In a centrifuge the motor's neck comes up through a hole in the floor of the rotor bowl. Cooling air must rise through that hole, but spilled liquid must not go down it. Design the collar that does this. Heights are from the bowl floor's upper face.
- Bowl floor: stainless sheet, 1 mm thick, with a 100 mm round hole.
- Motor neck: 44 mm across, on the same axis. It sways on soft mounts and must not be touched.
- Motor shoulder: 7 mm below the floor's upper face.
- Spill: 300 mL, about 9 mm deep.
- A drip hood on the neck covers the collar. Its underside is 28 mm up at 36 mm radius, its rim 22 mm up and 92 mm across inside.
- Free area between collar and neck: at least 2,000 mm².
- Fitted by hand from above; wiped with 70% ethanol, 5 to 40 °C.
- 1,500 a year.

A collar that seals on a sheet edge and goes in by hand calls for rubber. EPDM stands water and ethanol, and a compression mould gives the whole shape, because the groove's undercut strips off the tool.

The groove is moulded 0.5 mm high for the 1 mm sheet, so the rubber stays squeezed on both faces. Above the floor the rim overlaps the hole's edge by 5 mm; the lip below overlaps by 2.5 mm, little enough to push through. It ends 3 mm below the floor's upper face, clear of the motor.

From the floor a cone rises to 20 mm, about twice the depth of the spill, and leaves 8 mm to the hood for the air. At the top its bore is 68 mm. That keeps it 12 mm from the swaying neck and leaves π(34² − 22²) = 2,110 mm² for air. The cone's wall is a little over 2 mm thick.

The model, in build123d:

```python
"""Motor boot. A chimney round the motor's neck: it lets the cooling air in, and stands above the spill of all six tubes."""

from build123d import *

BOWL_T = 1
BOWL_HOLE = 50
CHIMNEY_R = 34
CHIMNEY_H = 20
GROOVE_NIP = 0.5


def turned(*points):
    """Body of revolution about z from (radius, z) corners."""
    with BuildPart() as body:
        with BuildSketch(Plane.XZ):
            Polygon(*points, align=None)
        revolve()
    return body.part


def boot_underside():
    return [(CHIMNEY_R, CHIMNEY_H), (BOWL_HOLE - 2.5, 0), (BOWL_HOLE - 2.5, -BOWL_T - 2)]


r, groove = BOWL_HOLE, GROOVE_NIP - BOWL_T

result = turned(*boot_underside(), (r + 2.5, -BOWL_T - 2), (r + 2.5, groove), (r, groove), (r, 0), (r + 5, 0), (r + 5, 2), (r - 1, 2), (CHIMNEY_R + 2.5, CHIMNEY_H))
```
